- Closes the back of an 86 mm square motor, holds the rear bearing and lets two cables out. z is measured rearward from the motor's mounting face.
- Stator stack ends at z = 56.5 mm, ±0.25, with an 80 mm recess 2 mm deep. Its corners are hollowed, so that screwdrivers can pass from behind on a 69.6 mm square.
- Four M4 tie screws at (38.5, 23) mm and its quarter turns; tips at z = 63.5.
- Bearing 12 × 32 × 10 from z = 58.5 to 68.5, and 1.1 mm behind it for a wave washer of about 40 N.
- Circuit board 74.6 mm across, from z = 60.8 to 62.4, with a 38.4 mm hole. Pegs through it reach z = 65.
- Cable cores rise from the board at 28 mm radius, at −25 and +25°, into M12 × 1.5 glands with 6.5 mm of thread.
- Rotor air gap 0.5 mm.
- 10,000 pieces yearly.

The bearing must run true to the stator, within a 0.5 mm air gap. So the register, the stack's seat and the bearing bore all open forward and are turned in one chucking of an A380 die casting.

The register is 79.9 mm across and 1.8 mm high, with a 0.7 mm lead-in. The bearing's boss has a radius of 18.5 mm and passes through the board's hole. Its bore is 11.1 mm deep, so the washer has its gap, and 2.9 mm of end wall remains.

That wall is 3 mm thick elsewhere, too thin for the glands. Two pads thicken it to 6.5 mm, straight over the places where the cores leave the board, and still clear the board by 3.6 mm.

The M4 holes are tapped 8.5 mm deep from the front. The screws hold in 7 mm, and the rest covers the stack's scatter. The outside repeats the stack's hollowed corners.

The model, in build123d:

```python
"""Rear shield."""

from functools import cache
from math import cos, radians, sin, tan
from build123d import *

FLIP, TURN_OVER = Rot(0, 180, 0), Rot(180, 0, 0)
DRAFT = 1.5
DEEP_DRAFT = 1
POCKET_DRAFT = 3
STOCK = 0.5  # on machined faces
LEAD_STOCK = 0.5  # on the diameter of cored holes
EDGE = 1
LEAD_IN = 0.5
MOUTH = 0.3
DRILL_POINT = 140
PITCH = {4: 0.7, 5: 0.8, 6: 1, 8: 1, 12: 1.5}
BEARINGS = {"6006": (30, 55, 13), "6005": (25, 47, 12), "6203": (17, 40, 12), "6201": (12, 32, 10)}
OUTPUT_BEARING, INPUT_BEARING, END_BEARING, TAIL_BEARING = BEARINGS.values()
MOTOR_W = 86
MOTOR_HOLES = 69.6
MOTOR_L = 72.5
STACK_END = 56.5
HOLLOW_R, SHOULDER_R = 6, 3
FACE_STRIP_W, FACE_STRIP_DEPTH = 33, 0.3
SEAM, SEAM_ANGLE = 0.5, 40  # the rear shield's edge is broken toward the stack
TIE_AT = (38.5, 23)
TIE_THREAD = 4
TIE_THREAD_DEPTH = 8.5
SHOULDER_CORE_AT, SHOULDER_CORE_D, SHOULDER_CORE_DEPTH = (37.8, -23.3), 4.4, 13
REGISTER_D, REGISTER_H, REGISTER_PLAY, REGISTER_LEAD = 80, 1.8, 0.1, 0.7  # the lead-in is wider than the air gap
SHIELD_BORE_R, SHIELD_WALL = 38, 3
TAIL_BEARING_Z, TAIL_BOSS_R = 58.5, 18.5
WAVE_GAP = 1.1
TAIL_FLOOR_Z = TAIL_BEARING_Z + TAIL_BEARING[2] + WAVE_GAP
GLAND_R = 28
GLAND_THREAD = 12
GLAND_THREAD_L = 6.5
GLAND_PAD_SPAN = 36
PHASE_CABLE = (-25, 7, 25, 2.4, 2.1, {"U": "yellow", "V": "green", "W": "blue"})
SENSOR_CABLE = (25, 4.8, 16, 1.3, 1.8, {"+5V": "red", "HA": "orange", "GND": "black", "HC": "grey", "HB": "white"})
CABLES = (PHASE_CABLE, SENSOR_CABLE)


def polar(r, angle):
    return r * cos(radians(angle)), r * sin(radians(angle))


def lean(height, angle=DRAFT):
    """How far a drafted wall leans over that height."""
    return height * tan(radians(angle))


def outline(*corners):
    """A closed outline through corners (x, y), or (x, y, radius) where they are rounded."""
    with BuildSketch() as sketch:
        with BuildLine():
            Polyline([corner[:2] for corner in corners], close=True)
        make_face()
        for corner in corners:
            if len(corner) > 2:
                fillet(sketch.vertices().sort_by_distance(corner[:2])[0], corner[2])
    return sketch.sketch


def turned(*corners):
    """The solid of a half section (radius, z) about z."""
    with BuildPart() as part:
        revolve(Plane.XZ * outline(*corners), Axis.Z)
    return part.part


def drafted(sketch, height, angle=DRAFT, edge=0):
    """A boss, rib or pocket: the sketch raised along z with draft, its far edge rounded."""
    with BuildPart() as part:
        extrude(sketch, height, dir=(0, 0, 1))
        draft(part.faces().filter_by(lambda face: abs(face.normal_at().Z) < 0.5), Plane.XY, angle)
        if edge:
            fillet(part.faces().group_by(Axis.Z)[-1].edges(), edge)
    return part.part


def boss(d, height, angle=DRAFT, edge=EDGE):
    """A round boss or core pin, d across at its rounded tip."""
    return turned((0, 0), (d / 2 + lean(height, angle), 0), (d / 2, height, edge), (0, height))


def tapped_hole(d, depth, through=False):
    """A tapped hole from z = 0 downward, with its countersunk mouth and the drill's point."""
    core, drilled = (d - PITCH[d]) / 2, depth + 1.5 * PITCH[d]
    foot = [(0, -depth)] if through else [(core, -depth), (core, -drilled), (0, -drilled - core / tan(radians(DRILL_POINT / 2)))]
    return turned((0, 0), (d / 2 + MOUTH, 0), (d / 2, -MOUTH), (d / 2, -depth), *foot)


def cored_lead(d, depth):
    """The tapered hole that is cast for a tap drill to follow, from z = 0 downward."""
    return FLIP * boss(d - PITCH[d] - LEAD_STOCK - 2 * lean(depth), depth, edge=0.3)


def on_circle(r, angles):
    return [polar(r, angle) for angle in angles]


def quartered(x, y):
    """A point and its three turns about z."""
    return [(x, y), (-y, x), (-x, -y), (y, -x)]


TIES_AT = quartered(*TIE_AT)
SHOULDER_CORES_AT = quartered(*SHOULDER_CORE_AT)
GLANDS_AT = on_circle(GLAND_R, [cable[0] for cable in CABLES])


def motor_corners(grow=0.0, strips=False):
    """The motor's section: a square with hollowed corners. The stack has a shallow strip down each face."""
    side, wall = MOTOR_W / 2 + grow, MOTOR_HOLES / 2 - HOLLOW_R + grow
    strip = [(side, -FACE_STRIP_W / 2 - FACE_STRIP_DEPTH), (side - FACE_STRIP_DEPTH, -FACE_STRIP_W / 2), (side - FACE_STRIP_DEPTH, FACE_STRIP_W / 2), (side, FACE_STRIP_W / 2 + FACE_STRIP_DEPTH)]
    quarter = strip * strips + [(side, wall, SHOULDER_R + grow), (wall, wall, HOLLOW_R - grow), (wall, side, SHOULDER_R + grow)]
    return [(*quartered(x, y)[k], *radius) for k in range(4) for x, y, *radius in quarter]


def register_cut(face, way):
    """What is turned off a shield toward the stack: the seat at z = face and the register that stands out from it along way."""
    r, tip = (REGISTER_D - REGISTER_PLAY) / 2, face + way * REGISTER_H
    return turned((MOTOR_W, face), (r, face), (r, tip - way * REGISTER_LEAD), (r - REGISTER_LEAD, tip), (0, tip), (0, tip + way), (MOTOR_W, tip + way))


def shoulder_core():
    return FLIP * boss(SHOULDER_CORE_D, SHOULDER_CORE_DEPTH, POCKET_DRAFT - 0.5)


@cache
def rear_shield_casting():
    seat, bore, floor = STACK_END - STOCK, TAIL_BEARING[1] / 2 - STOCK, MOTOR_L - SHIELD_WALL
    tip = seat - REGISTER_H
    with BuildPart() as shield:
        add(Pos(Z=STACK_END + SEAM) * drafted(outline(*motor_corners()), MOTOR_L - STACK_END - SEAM, DEEP_DRAFT, 1.5 * EDGE))
        add(Pos(Z=STACK_END + SEAM) * FLIP * drafted(outline(*motor_corners()), SEAM + STOCK, SEAM_ANGLE))
        add(turned((0, tip), (REGISTER_D / 2 + STOCK - lean(REGISTER_H), tip), (REGISTER_D / 2 + STOCK, seat), (0, seat)))

        # room for the coil ends and the board, the bearing's boss, and a pad with a cored hole for each gland
        add(turned((0, tip), (SHIELD_BORE_R, tip), (SHIELD_BORE_R - lean(floor - tip), floor, 1.5), (TAIL_BOSS_R + lean(floor - TAIL_BEARING_Z), floor, 1.5),
                   (TAIL_BOSS_R, TAIL_BEARING_Z - STOCK, EDGE / 2), (bore, TAIL_BEARING_Z - STOCK), (bore - lean(TAIL_BEARING[2], POCKET_DRAFT - 0.5), TAIL_FLOOR_Z - STOCK, EDGE), (0, TAIL_FLOOR_Z - STOCK)), mode=Mode.SUBTRACT)
        pad = outline(*on_circle(TAIL_BOSS_R - EDGE / 2, (GLAND_PAD_SPAN / 2, -GLAND_PAD_SPAN / 2)), *on_circle(SHIELD_BORE_R + 2 * EDGE, (-GLAND_PAD_SPAN / 2, GLAND_PAD_SPAN / 2)))
        add([Rot(Z=cable[0]) * Pos(Z=floor + EDGE) * TURN_OVER * drafted(pad, GLAND_THREAD_L - SHIELD_WALL + EDGE, POCKET_DRAFT, EDGE / 2) for cable in CABLES])
        add([Pos(x, y, MOTOR_L) * cored_lead(GLAND_THREAD, GLAND_THREAD_L + EDGE) for x, y in GLANDS_AT], mode=Mode.SUBTRACT)
        with Locations(Plane.XY.offset(seat)):
            with Locations(*SHOULDER_CORES_AT):
                add(FLIP * shoulder_core(), mode=Mode.SUBTRACT)
            with Locations(*TIES_AT):
                add(FLIP * cored_lead(TIE_THREAD, TIE_THREAD_DEPTH), mode=Mode.SUBTRACT)
    return shield.part


bore = TAIL_BEARING[1] / 2
with BuildPart() as shield:
    add(rear_shield_casting())
    add(register_cut(STACK_END, -1), mode=Mode.SUBTRACT)
    add(turned((0, STACK_END), (TAIL_BOSS_R + EDGE, STACK_END), (TAIL_BOSS_R + EDGE, TAIL_BEARING_Z), (bore + LEAD_IN, TAIL_BEARING_Z), (bore, TAIL_BEARING_Z + LEAD_IN),
               (bore, TAIL_FLOOR_Z), (0, TAIL_FLOOR_Z)), mode=Mode.SUBTRACT)
    add([Pos(x, y, STACK_END) * FLIP * tapped_hole(TIE_THREAD, TIE_THREAD_DEPTH) for x, y in TIES_AT], mode=Mode.SUBTRACT)
    add([Pos(x, y, MOTOR_L) * tapped_hole(GLAND_THREAD, GLAND_THREAD_L, through=True) for x, y in GLANDS_AT], mode=Mode.SUBTRACT)

result = shield.part
```
